On each wheel axle, two sealed 6205 bearings must stay a fixed distance apart. Please design the piece between their inner rings.

From the inner bearing's facing side, the other bearing begins at 50 mm. The bearing seats on the axle measure 25.01 mm, and the piece has to slide over one of them during assembly. Between the seats the axle is slightly thinner. The inner rings accept an abutment of up to 32 mm diameter; anything larger may rub on the seals. The housing around it is 46 mm in bore, and the ends of that bore, also 50 mm apart, are the shoulders on which the outer rings seat.

An end bolt clamps the whole row of parts on the axle with 30 kN, and all of that passes through this piece. It turns with the axle, in a dry space behind a lip seal. We build 80 axles a year.

This is a strut in compression, so I give it all the section that the bearings allow: 32 mm outside and 25.2 mm inside. The bore passes the 25.01 mm seat freely.

With 0.3 mm chamfers, the end faces keep π/4 × (31.4² − 25.8²) = 252 mm². The clamp's 30 kN then presses with 119 MPa, or about 150 MPa where the rounded corner of a bearing's bore leaves less to bear on. S235 yields at 235. A harder steel would add nothing.

The piece is bored from tube and faced on the lathe to 0.04 to 0.07 mm more than the measured distance between its housing's shoulders, nominally 50 mm. Over its full section of 305 mm² the clamp presses with 98 MPa and shortens it by 98 × 50 / 210,000 = 0.023 mm. If it then were shorter than the housing's part, the bolt would squeeze both bearings against the shoulders and overload their balls. The facing matters most, since ends out of square would tilt the inner rings under the clamp. The chamfers keep burrs away from rings and seals. The space is dry, so the steel stays uncoated and no coating alters the length.

The part in CadQuery (millimetres):

```python
"""Bearing spacer."""

import cadquery as cq

SEAT_D = 25
BEARING_W = 15
COLLAR_D = 32
INNER_BEARING = -7
OUTER_BEARING = 58
SPACER = (COLLAR_D, SEAT_D + 0.2, OUTER_BEARING - INNER_BEARING - BEARING_W)  # outside, bore, length


def sleeve(outside, inside, length, edge=0.0):
    ring = cq.Workplane("XY").circle(outside / 2).circle(inside / 2).extrude(length)
    return ring.edges("%CIRCLE").chamfer(edge) if edge else ring


result = sleeve(*SPACER, 0.3)
```
